Small motors in a toy quadcopter are pushed into a cradle from above. This part keeps the motor from jumping out in a crash and lets a worn one be changed. Datum: centre of the motor's rear face, z up, x away from the arm.

- The motor is 7 mm across and weighs 5 g.
- Two 0.8 mm leads leave its rear face 2.2 mm apart, bend back over the cradle's edge and go down into the arm. They must not be pinched.
- The cradle is a tube of 9.4 mm outside diameter that ends at z = −1.7.
- Behind it, an opening at x = −11.45 to −6.05, 3.2 mm wide, runs from z = −6.4 to −10.1. Below that it widens by 0.9 mm toward the motor, which leaves an edge to catch under. It can be reached from below.
- Fingers will push on the part from above.
- The propeller sweeps over the part; its blades come down to z = 8.
- 400,000 a year.

ABS, injection moulded, because the spring and the hook come in one piece and the shape parts cleanly through its middle plane.

A 1.2 mm web stands between the leads, which leave 1.4 mm free. Its toe ends 0.2 mm above the motor, so the motor is trapped but not loaded. A hood, 5 mm wide and 1.2 mm thick, covers the leads where they arch over.

A tongue fills the back of the opening. At the front a springy leg, 1 mm thick and 7.6 mm long, carries a 0.7 mm barb that catches under the edge. Snapping in strains it by 1.5 × 1 × 0.7 / 7.6² = 1.8%, which ABS bears for occasional use. Pushing the barb back from below releases it.

Above the leg's root, the web's heel stands 0.05 mm from the cradle. A push on the hood's nose tips the heel against the cradle there, which spares the leg.

The model, in build123d:

```python
"""Motor clip. The centre of the motor's rear face lies at x = -11.55, y = 0, z = 45.7 here; the axes point as in the brief.
SOCKET is the block behind the cradle, and POCKET the opening in it."""

from build123d import *

SEAT_PLAY = 0.1
LEAD_IN = 0.4
MODULE = 0.3
PINION_TEETH, GEAR_TEETH = 11, 66
MOTOR_X = -MODULE * (PINION_TEETH + GEAR_TEETH) / 2
MOTOR_L = 20
MOTOR_Z = 25.7  # its front face, which looks down
MOTOR_TOP = MOTOR_Z + MOTOR_L
CRADLE_D = 9.4
SOCKET_TOP = 39.3
POCKET_X = (-23, -17.6)
POCKET_W = 3.2
POCKET_Z = 35.6
HOOD_W, HOOD, HOOD_EDGE = 5, 1.2, 0.3
HOOD_BACK, HOOD_LEAN, HOOD_TOP, HOOD_NOSE, HOOD_R = -23.5, 1.5, 50.1, -10.4, 2.4
HOOD_FOOT, HOOD_FOOT_EDGE, HOOD_BEAD_D, HOOD_BEAD = 1.4, 0.5, 1.6, 0.4  # the blend into the socket, and the bead across the nose
CLIP_WEB, CLIP_TOE = 1.2, -13.4
CLIP_LEG, CLIP_SLIT, CLIP_ROOT, CLIP_BARB, CLIP_PLAY = 1, 1, 43, 0.7, 0.2  # the springy leg
CLIP_HEEL_X = MOTOR_X - CRADLE_D / 2 - SEAT_PLAY / 2  # above the leg's root the web bears on the cradle, so that a push on the hood doesn't bend the leg


def upright_prism(x0, x1, width, z0, z1, taper=0.0):
    """A block across the middle plane, y = 0, from z0 to z1, that narrows by taper on its way."""
    with BuildPart() as block:
        with BuildSketch(Plane.XY.offset(z0)):
            with Locations(((x0 + x1) / 2, 0)):
                Rectangle(x1 - x0, width)
        extrude(amount=z1 - z0, taper=taper)
    return block.part


back, front = POCKET_X[0] + SEAT_PLAY / 2, POCKET_X[1]
under, barb, toe = HOOD_TOP - HOOD, POCKET_Z - CLIP_PLAY, MOTOR_TOP + CLIP_PLAY
foot, shin = (HOOD_BACK - HOOD_FOOT, SOCKET_TOP + HOOD_FOOT_EDGE), (HOOD_BACK + HOOD_LEAN / 4, SOCKET_TOP + (HOOD_TOP - SOCKET_TOP) / 4)
with BuildPart() as clip:
    with BuildSketch(Plane.XZ) as hood:
        with BuildLine():
            Polyline(foot, (foot[0], SOCKET_TOP), (HOOD_BACK + HOOD + 1, SOCKET_TOP), (HOOD_BACK + HOOD_LEAN + HOOD, under), (HOOD_NOSE - HOOD, under), (HOOD_NOSE - HOOD, under - 0.6),
                     (HOOD_NOSE, under - 0.6), (HOOD_NOSE, HOOD_TOP), (HOOD_BACK + HOOD_LEAN, HOOD_TOP), shin)
            TangentArc(shin, foot, tangent=(-HOOD_LEAN, SOCKET_TOP - HOOD_TOP))
        make_face()
        fillet(hood.vertices().group_by(Axis.Y)[-1].sort_by(Axis.X)[0], HOOD_R)
        fillet(hood.vertices().group_by(Axis.Y)[-1].sort_by(Axis.X)[-1], HOOD / 2)
        fillet(hood.vertices().filter_by_position(Axis.Y, under, under).sort_by(Axis.X)[0], HOOD_R - HOOD)
    extrude(amount=HOOD_W / 2, both=True)
    fillet([edge for edge in clip.edges() if abs(edge.center().Y) > 1 and edge.center().Z > foot[1]], HOOD_EDGE)
    with Locations(Plane.XZ.shift_origin((HOOD_NOSE - HOOD_BEAD_D / 2 - HOOD_EDGE, 0, HOOD_TOP + HOOD_BEAD - HOOD_BEAD_D / 2 + 0.05))):
        Cylinder(HOOD_BEAD_D / 2, HOOD_W - 2 * HOOD_EDGE - 0.2)
    with BuildSketch(Plane.XZ):  # the web: its heel stands at the cradle, its toe over the motor, and its leg's barb is pushed back from below to let go
        Polygon((back + 0.5, POCKET_Z), (front - CLIP_LEG, POCKET_Z), (front - CLIP_LEG, barb - 2), (front - 0.3, barb - 2), (front + CLIP_BARB, barb - 0.6), (front + CLIP_BARB, barb), (front, barb),
                (front, CLIP_ROOT - 0.5), (CLIP_HEEL_X - LEAD_IN, CLIP_ROOT - 0.5), (CLIP_HEEL_X, CLIP_ROOT), (CLIP_HEEL_X, toe), (CLIP_TOE, toe), (HOOD_NOSE - HOOD, under + 0.1),
                (HOOD_BACK + HOOD_LEAN + HOOD, under + 0.1), (back + 0.5, SOCKET_TOP), align=None)
        with Locations((front - CLIP_LEG - CLIP_SLIT / 2, CLIP_ROOT - CLIP_SLIT / 2)):
            Circle(CLIP_SLIT / 2, mode=Mode.SUBTRACT)
            Rectangle(CLIP_SLIT, CLIP_ROOT - CLIP_SLIT / 2 - POCKET_Z, align=(Align.CENTER, Align.MAX), mode=Mode.SUBTRACT)
    extrude(amount=CLIP_WEB / 2, both=True)
    tongue = upright_prism(back, back + 2 * HOOD, POCKET_W - SEAT_PLAY, POCKET_Z, SOCKET_TOP)
    add(tongue.chamfer(0.25, None, tongue.edges().group_by(Axis.Z)[0]))

result = clip.part
```
